The underside of a centrifuge's lid needs a smooth, wipeable face that presses on the chamber's gasket and closes off the lid's foam and steelwork. With x to the right and y to the rear of the rotor's axis, and heights from the deck, the gasket's lip stands 13 mm high at 98 mm radius and is to be squeezed by 1 mm, round a mouth of 90.5 mm radius; two steel rails, with inner faces at x = ±109 and upper faces at 19 mm, carry the part under a steel plate at 21 mm, with M4 screws at (±121, -60) and (±121, 90). Lock hooks rise at x = ±114, y = -127 to -97, 2.3 mm spring wires enter from the rear at x = ±103, and an 8 mm light rod ends on the axis at 11 mm; flame-retardant, exposed to condensation and 70% ethanol, 3,000 a year for five years.

A shallow tray with a flange suits the space: the tray hangs between the rails, and the flange is clamped between rails and plate, so it needs no screws of its own. I mould it in PC-ABS V0 with 2 mm walls, as the steel above carries the loads.

The tray's face lies at 12 mm, 1 mm below the lip's free height. A thin face would give way under the gasket, so a ring at 95 to 96.5 mm radius, just inside the lip, props it against the steel plate.

Inside the gasket a round pad dips 5 mm further, to 86 mm radius. Condensation gathers on this lowest face and drips into the chamber, not onto the seal.

The flange is cut out at the front for the hooks. Two notches in the rear wall, 2.6 mm wide at their foot, let the spring wires in. The light rod passes an 8.1 mm hole in a small dimple, flush with its lower end.

The model, in FreeCAD:

```python
"""Liner. Heights are from the bench, with the deck at z = 228."""

import math

import FreeCAD as App
import Part
from FreeCAD import Vector

SIDES = (1, -1)
HEIGHT = 260
SHEET = 2
CLEAR = 4.5
LINER_T, LINER_Z, LINER_HALF, LINER_FRONT, LINER_REAR = 2, 240, 107, -131, 101
PAD_R = 86
PAD_Z = 235
DIMPLE_R = 12
WINDOW_D = 8
WINDOW_FOOT = 239
LID_RING = 95
RAIL_Z = 245
RAIL_IN = 109
RAIL_OUT = 134
RAIL_SCREWS, RAIL_WINDOW = [(121, -60), (121, 90)], (-127, 120, -97)
ARMOUR_Z = RAIL_Z + SHEET + LINER_T
SPRING_X = (77, 103)


def outline(*corners):
    """A face through corners (x, y) or (x, y, radius)."""
    points = [Vector(c[0], c[1], 0) for c in corners]
    bends = []  # the points where each corner starts and ends, with the arc's middle between
    for i, corner in enumerate(corners):
        p = points[i]
        if len(corner) == 3:
            r = corner[2]
            a = (points[i - 1] - p).normalize()
            b = (points[(i + 1) % len(points)] - p).normalize()
            half = a.getAngle(b) / 2
            reach = r / math.tan(half)
            middle = p + (a + b).normalize() * (r / math.sin(half) - r)
            bends.append((p + a * reach, middle, p + b * reach))
        else:
            bends.append((p,))
    edges = []
    for bend, following in zip(bends, bends[1:] + bends[:1]):
        if len(bend) == 3:
            edges.append(Part.Arc(*bend).toShape())
        edges.append(Part.LineSegment(bend[-1], following[0]).toShape())
    return Part.Face(Part.Wire(edges))


def box(x0, y0, x1, y1):
    return outline((x0, y0), (x1, y0), (x1, y1), (x0, y1))


def upright(*corners):
    """An outline (x, z) that stands in the XZ plane."""
    return outline(*corners).rotated(Vector(0, 0, 0), Vector(1, 0, 0), 90)


def turned(*corners):
    """A section (radius, height) turned about z."""
    return upright(*corners).revolve(Vector(0, 0, 0), Vector(0, 0, 1), 360)


def drill(piece, places, d, depth=6):
    """Holes through the sheet at these places of the piece."""
    return piece.cut([Part.makeCylinder(d / 2, 2 * depth, Vector(x, y, z - depth)) for x, y, z in places])


def liner_form(inset=0):
    """The liner's tray, with the pad that dips into the gasket."""
    face, pad, top = LINER_Z + inset, PAD_Z + inset, ARMOUR_Z
    draft = (top - face) * math.tan(math.radians(2))
    wires = []
    for z, d in ((face, inset + draft), (top, inset)):
        section = box(-LINER_HALF + d, LINER_FRONT + d, LINER_HALF - d, LINER_REAR - d)
        wires.append(section.OuterWire.translated(Vector(0, 0, z)))
    tray = Part.makeLoft(wires, True, True)
    lean = inset * 0.6
    dip = turned(
        (0, face + 1),
        (PAD_R + 3.6 - lean, face + 1),
        (PAD_R - lean, pad, 3 - inset),
        (DIMPLE_R + inset / 3, pad),
        (5.5 + inset / 3, WINDOW_FOOT + inset),
        (0, WINDOW_FOOT + inset),
    )
    return tray.fuse(dip).removeSplitter()


def spring_notches():
    notches = []
    for x in (s * SPRING_X[1] for s in SIDES):
        face = upright((x - 1.3, LINER_Z + LINER_T), (x + 1.3, LINER_Z + LINER_T), (x + 1.7, HEIGHT), (x - 1.7, HEIGHT))
        notches.append(face.translated(Vector(0, LINER_REAR, 0)).extrude(Vector(0, -3, 0)))
    return notches


flange = RAIL_Z + SHEET
plate = outline((-RAIL_OUT, LINER_FRONT, 8), (RAIL_OUT, LINER_FRONT, 8), (RAIL_OUT, LINER_REAR), (-RAIL_OUT, LINER_REAR))
liner = plate.translated(Vector(0, 0, flange)).extrude(Vector(0, 0, LINER_T))
liner = liner.fuse(liner_form()).removeSplitter()
liner = liner.cut(liner_form(LINER_T))
liner = liner.cut(spring_notches())
ring = turned((LID_RING - 0.1, LINER_Z + 1), (LID_RING + 1.5, LINER_Z + 1), (LID_RING + 1.3, ARMOUR_Z), (LID_RING + 0.1, ARMOUR_Z))
liner = liner.fuse(ring).removeSplitter()  # backs it over the gasket
for s in SIDES:  # room for the hooks
    window = box(s * (RAIL_IN + 1), RAIL_WINDOW[0], s * RAIL_WINDOW[1], RAIL_WINDOW[2])
    liner = liner.cut(window.translated(Vector(0, 0, flange)).extrude(Vector(0, 0, LINER_T)))
liner = drill(liner, [(s * x, y, flange) for s in SIDES for x, y in RAIL_SCREWS], CLEAR)
liner = drill(liner, [(0, 0, LINER_Z)], WINDOW_D + 0.1)

result = liner
Part.show(result)
```
